- Job: clamp the sealing hub of a vacuum tube to a CF63 port, at whatever angle the port's holes stand.
- Port, by ISO 3669: outside 114 mm, thickness 17.5 mm, eight 8.4 mm holes on 92.2 mm, and a wall of 82.5 mm round the gasket.
- Hub, measured back from the port-side face: 82.3 mm h8 outside, flat back 9.5 mm deep and 78.3 mm across. A 2 x 3.5 mm cone joins the two. Its sealing edge must end up 0.65 mm under the face.
- Behind the hub runs a 63.5 mm tube, which the ring must slide along.
- Load: 85 kN in all from eight M8 bolts, passed to the hub's back.
- Test helium must be able to reach the gasket's rim.
- Surroundings: air only, with bakes to 300 °C.
- Quantity: 600 a year.

This ring turns while loose and carries the full 85 kN when tight. It is turned from 316L hollow bar, then drilled and grooved.

One 82.5 mm bore does two jobs: it turns on the hub with 0.2 mm of play, and in front of the hub it is the gasket's wall. It ends at a shoulder 9.5 mm deep. Face, bore and shoulder are cut in one chucking, because the shoulder's depth sets that of the sealing edge.

The opening is 67 mm, which clears the tube by 1.75 mm all round and leaves a bearing land about 5.4 mm wide. The shoulder is 8 mm thick and bends at about 148 MPa under an even load, against a cold yield of about 200 MPa; at 6 mm it would reach about 260 MPa. At 300 °C the yield falls to about 120 MPa, so the shoulder's skin yields in a bake. The full section gives way only at 1.5 x 120 = 180 MPa by the same sum, so the shoulder holds, but it may take a slight set. The shoulder and the 0.65 mm webs beside the bolt holes are to be tested hot.

Two radial grooves, 1.6 mm wide and 1 mm deep, let helium in.

CAD program (build123d, mm):

```python
"""Bolt ring."""

from build123d import *

EDGE, HOLE_EDGE, WALL_EDGE = 0.3, 0.2, 0.1  # broken edges
CORNER_R = 0.2  # turned inside corners
FLANGE_D, FLANGE_T = 114, 17.5
BOLTS, BOLT_CIRCLE, BOLT_HOLE = 8, 92.2, 8.4
BOLT_START = 180 / BOLTS  # the leak-test grooves lie midway between two holes
RECESS_D = 82.5
LEAK_W, LEAK_DEPTH = 1.6, 1
LEAK_END = RECESS_D / 2 - 0.1  # the grooves break through the recess wall into the open bore
RING_OPENING = 67
SEAT_DEPTH = 9.5  # from the ring's face to its shoulder, which carries the gasket's 85 kN


def corners(sketch, *places):
    return [sketch.vertices().sort_by_distance(place)[0] for place in places]


def bolt_face(disc):
    """Adds the bolt holes and the two leak-test grooves to a turned disc."""
    with BuildPart() as flange:
        add(disc)
        with PolarLocations(BOLT_CIRCLE / 2, BOLTS, BOLT_START):
            CounterSinkHole(BOLT_HOLE / 2, BOLT_HOLE / 2 + HOLE_EDGE, counter_sink_angle=90)
        with Locations(Location((0, 0, -FLANGE_T), (180, 0, 0))), PolarLocations(BOLT_CIRCLE / 2, BOLTS, BOLT_START):
            CounterSinkHole(BOLT_HOLE / 2, BOLT_HOLE / 2 + HOLE_EDGE, counter_sink_angle=90)
        with BuildSketch(), PolarLocations(LEAK_END, 2, 90):
            Rectangle(FLANGE_D / 2 - LEAK_END, LEAK_W, align=(Align.MIN, Align.CENTER))
        extrude(amount=-LEAK_DEPTH, mode=Mode.SUBTRACT)
    return flange.part


rim = [(FLANGE_D / 2, -FLANGE_T), (FLANGE_D / 2, 0)]
brim, seat = (RECESS_D / 2, 0), (RECESS_D / 2, -SEAT_DEPTH)
opening = [(RING_OPENING / 2, -SEAT_DEPTH), (RING_OPENING / 2, -FLANGE_T)]
with BuildPart() as disc:
    with BuildSketch(Plane.XZ) as section:
        Polygon(*rim, brim, seat, *opening, align=None)
        chamfer(corners(section, *rim, *opening), EDGE)
        chamfer(corners(section, brim), WALL_EDGE)
        fillet(corners(section, seat), CORNER_R)
    revolve(axis=Axis.Z)

result = bolt_face(disc.part)
```
